Holds the turning tool flange of a picking robot in its platform, and passes vacuum to it at every angle. 150 a year.

Heights are from the platform's underside.

- Platform: a 32 mm bore, 17 mm deep, and three M3 threads on a 52 mm circle. Vacuum enters the bore's wall at +6.9.
- Two bearings, 17 × 26 × 5 mm, with centres 14.6 mm apart, the upper at +14.2. They are preloaded back to back.
- Between them the flange's journal has a ground track of 16.8 mm, with its own vacuum gallery at +6.9.
- The tool flange turns 4 mm below the platform.
- The worst bearing load is 470 N. Tool speed is up to 1,600°/s.
- -0.8 bar; bearings and gears must stay outside the vacuum.
- For zeroing, a 3 mm pin comes up through the tool flange, 15.75 mm from the axis and, seen from above, 45° anticlockwise from one of the M3 threads.

Bearing seats, seal grooves and outside must share one axis, so I turn the piece from 6061 bar and drill it afterwards.

A sleeve fills the 32 mm bore. Its 3 mm flange, with three countersunk M3 screws, leaves 1 mm to the turning tool flange. Inside, a collar 9.6 mm thick parts the two bearings. It touches only their outer rings, so the preload passes through it.

The collar is also the vacuum joint. Two grooves of 19.4 mm hold O-rings of 1.5 mm cord on the 16.8 mm track; a squeeze of 13% keeps friction low. Outside, two still O-rings in 29.6 mm grooves are squeezed by 20%. Between each pair lies the vacuum's path: an outer gallery 2.4 mm wide and two opposite 2 mm holes through the collar. The bearings stay outside both pairs.

A 3 mm hole in the underside receives the zeroing pin. At 3.5 mm it is deeper than the flange, and breaks out of the flange's upper face beside the sleeve, clear of the seals. The burr there must come off, or the flange will not seat on the platform.

CAD program (CadQuery, mm):

```python
"""Bearing retainer, as fitted: z = 0 is 17 mm above the platform's underside."""

from math import cos, radians, sin
import cadquery as cq

SLIP = 0.04
LEAD_IN = 0.5
CLEAR = {2: 2.4, 2.5: 2.9, 3: 3.4, 4: 4.5, 5: 5.5, 6: 6.6, 10: 11, 16: 17.5}
SINK_D = 6.8


def polar(r, angle):
    return r * cos(radians(angle)), r * sin(radians(angle))


def ring(d, count, start=0):
    """Points evenly spaced on a circle of diameter d."""
    return [polar(d / 2, start + 360 * i / count) for i in range(count)]


BODY_D = 70
BODY_LOW = -17
RETAINER_H = 3
TOOL_PCD = 31.5
TOOL_DOWEL_AT = polar(TOOL_PCD / 2, 135)
B6803 = (17, 26, 5)
PAIR_GAP = 9.6
SHIM = 0.3
PAIR_UPPER_Z = -SHIM - B6803[2]
PAIR_Z, GALLERY_Z = PAIR_UPPER_Z - PAIR_GAP - B6803[2], PAIR_UPPER_Z - PAIR_GAP / 2
SLEEVE_D, LEDGE_D, GLAND_BORE, GLAND_RELIEF = 32, 24, 17.2, 0.3  # the retainer's sleeve, and the collar in it, which touches the outer rings only
RETAINER_LOW, GLAND_LOW, GLAND_HIGH = BODY_LOW - RETAINER_H, PAIR_Z + B6803[2] + GLAND_RELIEF, PAIR_UPPER_Z - GLAND_RELIEF
LEAD_ANGLE = 150
RETAINER_HOLES = ring(52, 3, 90)
ZERO_PIN, ZERO_PIN_DEPTH, ZERO_PIN_POINT = 3, 3.5, 0.9  # the tool flange is zeroed by a stepped pin that comes up through it into the retainer
AIR_CROSS = 2
GALLERY_W = 2.4
CORD_GROOVE = 1.9
JOURNAL_SEAL_GROOVE = 19.4
JOURNAL_SEAL_SPAN = 5.5
SLEEVE_ROOT = 29.6
SLEEVE_SEAL_SPAN = 6.4
JOURNAL_SEAL_Z, SLEEVE_SEAL_Z = ((GALLERY_Z - span / 2, GALLERY_Z + span / 2) for span in (JOURNAL_SEAL_SPAN, SLEEVE_SEAL_SPAN))
RETAINER_SECTION = [(B6803[1], RETAINER_LOW, 0.3), (BODY_D, RETAINER_LOW, 1), (BODY_D, BODY_LOW), (SLEEVE_D - SLIP / 2, BODY_LOW), (SLEEVE_D - SLIP / 2, -SHIM, LEAD_IN), (B6803[1], -SHIM, 0.3), (B6803[1], PAIR_UPPER_Z), (LEDGE_D, PAIR_UPPER_Z),
                    (LEDGE_D, GLAND_HIGH), (GLAND_BORE, GLAND_HIGH), (GLAND_BORE, GLAND_LOW), (LEDGE_D, GLAND_LOW), (LEDGE_D, PAIR_Z + B6803[2]), (B6803[1], PAIR_Z + B6803[2])]


def half(points):
    """Half section for a revolve about Z, from corners (diameter, z); a third number chamfers that corner."""
    flat, outline = [cq.Vector(p[0] / 2, p[1]) for p in points], []
    for i, point in enumerate(points):
        neighbours = (flat[i - 1], flat[(i + 1) % len(flat)])
        outline += [flat[i] + (n - flat[i]).normalized() * point[2] for n in neighbours] if len(point) > 2 else [flat[i]]
    return cq.Workplane("XZ").polyline([(p.x, p.y) for p in outline]).close()


def groove(mouth, root, width, z):
    """A turned groove between two diameters, centred on z."""
    low, high = z - width / 2, z + width / 2
    return half([(mouth, low), (root, low), (root, high), (mouth, high)]).revolve(360, (0, 0, 0), (0, 1, 0))


retainer = half(RETAINER_SECTION).revolve(360, (0, 0, 0), (0, 1, 0))
for z in JOURNAL_SEAL_Z:
    retainer = retainer.cut(groove(GLAND_BORE, JOURNAL_SEAL_GROOVE, CORD_GROOVE, z))
for z in SLEEVE_SEAL_Z:
    retainer = retainer.cut(groove(SLEEVE_D, SLEEVE_ROOT, CORD_GROOVE, z))
retainer = retainer.cut(groove(SLEEVE_D, SLEEVE_ROOT, GALLERY_W, GALLERY_Z))

# one cross hole makes both airways, from the gallery to the bore
airway = cq.Plane(origin=(0, 0, GALLERY_Z), xDir=(0, 0, 1), normal=(*polar(1, LEAD_ANGLE), 0))
retainer = retainer.cut(cq.Workplane(airway).circle(AIR_CROSS / 2).extrude(SLEEVE_D / 2, both=True))

# the underside looks down, so its y runs backwards
underside = cq.Workplane(cq.Plane(origin=(0, 0, RETAINER_LOW), xDir=(1, 0, 0), normal=(0, 0, -1)))
retainer = (
    retainer.copyWorkplane(underside)
    .pushPoints([(x, -y) for x, y in RETAINER_HOLES])
    .cskHole(CLEAR[3], SINK_D, 90, depth=RETAINER_H)
)

zero_pin = (
    cq.Workplane("XZ", origin=(*TOOL_DOWEL_AT, RETAINER_LOW))
    .polyline([(0, 0), (ZERO_PIN / 2, 0), (ZERO_PIN / 2, ZERO_PIN_DEPTH), (0, ZERO_PIN_DEPTH + ZERO_PIN_POINT)])
    .close()
    .revolve(360, (0, 0, 0), (0, 1, 0))
)
retainer = retainer.cut(zero_pin)

result = retainer
```
